At the lower end of a powered thigh, a cross sleeve forms the knee joint. Take the knee axis as datum.

The thigh is a steel tube, 45 mm wide and 30 mm deep, that ends on the sleeve. Two cheeks of the lower leg stand on either side, 50 mm apart inside, and carry a 12 mm pin. Two flanged bushes run on the pin: 14 mm outside, 17 mm long overall, with flanges 20 mm across and 1 mm thick, one at each end. The lower leg's tube starts 22 mm below the axis and must swing freely through about 50°.

A patient standing on one foot puts 1000 N on the joint, 145 mm to one side of the knee's middle. The joint rocks up to 30 times a minute. One per leg makes 500 a year.

The load is mostly a sideways moment, 1000 N x 0.145 m = 145 N m, so the two bushes should sit as far apart as the cheeks allow. I make the sleeve 47.5 mm long: 50 mm less two flanges and 0.25 mm of play at each side. The bushes' middles are then 32.5 mm apart, and the worse one takes about 5 kN, or 24 MPa on its 12 x 17 mm area.

The sleeve is turned from S235 bar, which welds readily to the thigh. Its 32 mm diameter is a little more than the tube's 30 mm depth, so the tube's end can be saddled onto it and welded all round. It also leaves 6 mm to the lower leg's tube. At the tube's narrow sides the sleeve stands out only 1.25 mm, and the cheeks are 2.5 mm from the tube, so a 3 mm fillet would rub on them. There the tube's wall is bevelled, and the weld dressed flush with the sleeve's ends.

Welding pulls the bore out of true, so the 14 mm bore is reamed afterwards in one pass for both bushes. Small chamfers lead them in. The model shows the bore finished; before welding it is bored to 13.7 mm only, which leaves the reamer 0.3 mm to cut.

The model, in build123d:

```python
"""Knee boss."""

from functools import cache
from build123d import *

FLAT_TUBE = (50, 25)
KNEE_BOSS_D = 32
KNEE_BUSH = (12, 14, 17, 20, 1)
END_PLAY = 0.25


def ring(d, bore):
    with BuildSketch() as sketch:
        Circle(d / 2)
        Circle(bore / 2, mode=Mode.SUBTRACT)
    return sketch.sketch


def boss(d, bore, length):
    """A turned sleeve about z, with lead-ins."""
    with BuildPart() as sleeve:
        extrude(ring(d, bore), length / 2, both=True)
        chamfer(sleeve.edges().filter_by(GeomType.CIRCLE), 0.5)
    return sleeve.part


KNEE_BOSS_L = FLAT_TUBE[0] - 2 * (KNEE_BUSH[4] + END_PLAY)


@cache
def make_knee_boss():
    return boss(KNEE_BOSS_D, KNEE_BUSH[1], KNEE_BOSS_L)


result = make_knee_boss()
```
